This lid closes a lithium-ion pack for good; the pack hangs under a mower that is hosed down. Datum: the middle of the case's rim, z up, mm.
- Case: flame-retardant PC-ABS, 186 × 78 outside with 6 mm corners and 2.5 mm walls. Four hollow posts, about 12 across at the top, end level with the rim at (±82, ±28).
- M4 screws pass up through the posts and clamp the pack against a flat ceiling at z 3.
- Plug: body 12 × 20 at (79, 0), rising to z 14; its 16 × 26 flange bears from below.
- A 1.5 mm foam gasket, about 21 × 30, seals the plug to the ceiling.
- Cells: a 2 mm foam pad on top of them needs 0.5 mm of squeeze; it stands to z 0.5.
- No flame may pass out. Quantity: 3,000 a year.

A pack that is never opened needs no screws of its own, so I weld the lid on. That calls for the case's own plastic, PC-ABS V0, which stops burning by itself. It is injection moulded.

The weld is ultrasonic and needs ridges that melt; a flat lid couldn't be welded tight. So the underside has a pointed ridge 0.5 mm high and 0.6 mm wide along the middle of the case's wall, and another, 8 mm across, round each of the four screw holes. Without a weld on the posts, water and flame could pass between post and lid by way of the screw hole. The melt spreads to a film less than 0.1 mm thick, so the lid still comes down on rim and posts.

The lid can't meet the fire demand by itself, for V0 alone doesn't keep a flame in. One failing 3.45 Ah cell gives off about 5 litres of gas, and the closed pack has some 0.35 litre free: without a vent, at over 10 bar, the pack would burst. I therefore ask the case's designer for a relief vent with a flame arrester and at least 100 mm² of free area, closed by a membrane that keeps the hose's water out and bursts well before the case does. It belongs in the case's floor, at the end away from the plug, because the ceiling covers the lid. The demand isn't met until the case has this vent and a pack with one cell driven to failure shows that no flame gets out.

The plate is 3 mm thick and fills the height between rim and ceiling. The mounting screws therefore squeeze it between posts and ceiling and don't bend it. Its underside is flat over the cells and presses their pad by the wanted 0.5 mm.

A rim 1.5 mm wide and 2 mm deep drops inside the case wall with 0.2 mm of gap and centres the lid for welding. It is cut away round the four posts.

The plug's hole is 12.2 × 20.2 mm, which leaves 0.1 mm a side for glue. Round it lies a recess 1 mm deep, so the 1.5 mm gasket is squeezed by a third when the pack is screwed up.

The part in build123d (millimetres):

```python
"""Battery lid."""

import math
from build123d import *

WALL = 3
DRAFT = 1
CLEAR = {3: 3.4, 4: 4.5, 5: 5.5, 6: 6.6}
SIDES = (1, -1)
BATTERY_Y = 90
BATTERY = (93, 39)
BATTERY_SCREWS = [(82, 62), (82, 118)]
PLUG_X = 79
PLUG_RECESS = 1
PLUG_GLUE = 0.1  # gap round the battery plug in its lid
CASE_WALL = 2.5
RIDGE_H, RIDGE_W, RIDGE_SLOPE, RIDGE_D = 0.5, 0.6, 30, 8  # ridges that melt in the weld: height, width, lean of the flanks, diameter round the screw holes


def tan(degrees):
    return math.tan(math.radians(degrees))


def paired(points):
    """Each point and its mirror image."""
    return [(s * p[0], *p[1:]) for p in points for s in SIDES]


def both(half):
    return half + [(-p[0], *p[1:]) for p in reversed(half) if p[0]]


def oblong(x, y0, y1, r):
    return both([(x, y0, r), (x, y1, r)])


def corner_arcs(points, by=0.0, z=0.0):
    """Start, middle, end, centre and angle of each corner's arc, with the outline moved inward by so much."""
    spots = [Vector(p[0], p[1], z) for p in points]
    turn = math.copysign(1, sum(a.cross(b).Z for a, b in zip(spots, spots[1:] + spots[:1])))
    arcs = []
    for k, spot in enumerate(spots):
        into, away = (spot - spots[k - 1]).normalized(), (spots[(k + 1) % len(spots)] - spot).normalized()
        bend = math.atan2(into.cross(away).Z, into.dot(away))
        left = Vector(-into.Y - away.Y, into.X + away.X).normalized()
        spot += left * (turn * by / math.cos(bend / 2))
        r = points[k][2] if len(points[k]) > 2 else 0
        r = r and max(r - by * turn * math.copysign(1, bend), 0.3)
        reach, centre = r * abs(math.tan(bend / 2)), spot + left * math.copysign(r / math.cos(bend / 2), bend)
        arcs.append((spot - into * reach, centre - left * math.copysign(r, bend), spot + away * reach, centre, math.degrees(bend) * bool(r)))
    return arcs


def outline(points, by=0.0, z=0.0):
    """A face from corners (x, y, radius)."""
    arcs, edges = corner_arcs(points, by, z), []
    for arc, following in zip(arcs, arcs[1:] + arcs[:1]):
        edges += [Edge.make_three_point_arc(*arc[:3])] if arc[4] else []
        edges += [Edge.make_line(arc[2], following[0])] if (arc[2] - following[0]).length > 1e-6 else []
    return Face(Wire(edges))


def tower(points, z0, z1, draft=DRAFT, by=0.0):
    """An outline at z0, extruded to z1 and narrowing by the draft; its walls are planes and cones."""
    if not draft:
        return Solid.extrude(outline(points, by, z0), (0, 0, z1 - z0))
    far = by + abs(z1 - z0) * tan(draft)
    pairs = list(zip(corner_arcs(points, by, z0), corner_arcs(points, far, z1)))
    faces = [outline(points, by, z0), outline(points, far, z1)]
    for (a, b), (c, d) in zip(pairs, pairs[1:] + pairs[:1]):
        faces.append(Face(Wire.make_polygon([a[2], c[0], d[0], b[2]])))
        if a[4] and math.dist(tuple(a[3])[:2], tuple(b[3])[:2]) < 1e-6:
            faces.append(Face.revolve(Edge.make_line(a[0], b[0]), abs(a[4]), Axis(a[3], (0, 0, a[4]))))
        elif a[4]:
            faces.append(Face.make_surface_from_curves(Edge.make_three_point_arc(*a[:3]), Edge.make_three_point_arc(*b[:3])))
    return Solid(Shell(faces)).fix()


def block(x0, x1, y0, y1, z0, z1):
    return Solid.make_box(abs(x1 - x0), abs(y1 - y0), abs(z1 - z0), Plane((min(x0, x1), min(y0, y1), min(z0, z1))))


def peg(d, z0, z1, draft=0.0, at=(0, 0)):
    """A round of diameter d at z0, narrowing toward z1 by the draft."""
    plane, length = Plane((at[0], at[1], z0), z_dir=(0, 0, z1 - z0)), abs(z1 - z0)
    return Solid.make_cone(d / 2, d / 2 - length * tan(draft), length, plane) if draft else Solid.make_cylinder(d / 2, length, plane)


CUT_OUT = Mode.SUBTRACT
BATTERY_POSTS = [(x, y - BATTERY_Y) for x, y in paired(BATTERY_SCREWS)]
PLUG_GASKET = oblong(10.5, -15, 15, 5)

plan = oblong(BATTERY[0], -BATTERY[1], BATTERY[1], 6)
ridge_by = (CASE_WALL - RIDGE_W) / 2  # puts the ridge over the middle of the case's wall
ridge_foot = -RIDGE_W / tan(RIDGE_SLOPE)  # from here the inner flank rises to meet the underside RIDGE_W inside the outer one
with BuildPart() as lid:
    add(tower(plan, 0, WALL, 2))
    add(tower(plan, 0, -2, 2, 2.7) - tower(plan, 1, -3, 0, 4.2))
    add([peg(CLEAR[4], -3, 4, 0, p) for p in BATTERY_POSTS] + [peg(14.2, -3, 0, 0, p) for p in BATTERY_POSTS], mode=CUT_OUT)
    add([block(PLUG_X - 6 - PLUG_GLUE, PLUG_X + 6 + PLUG_GLUE, -10 - PLUG_GLUE, 10 + PLUG_GLUE, -1, 4), Pos(PLUG_X, 0, 0) * tower(PLUG_GASKET, WALL, WALL - PLUG_RECESS, 2)], mode=CUT_OUT)
    add(tower(plan, 0, -RIDGE_H, RIDGE_SLOPE, ridge_by) - tower(plan, ridge_foot, 1, RIDGE_SLOPE, ridge_by))
    add([peg(RIDGE_D + RIDGE_W, 0, -RIDGE_H, RIDGE_SLOPE, p) - peg(RIDGE_D + RIDGE_W, ridge_foot, 1, RIDGE_SLOPE, p) for p in BATTERY_POSTS])

result = lid.part
```
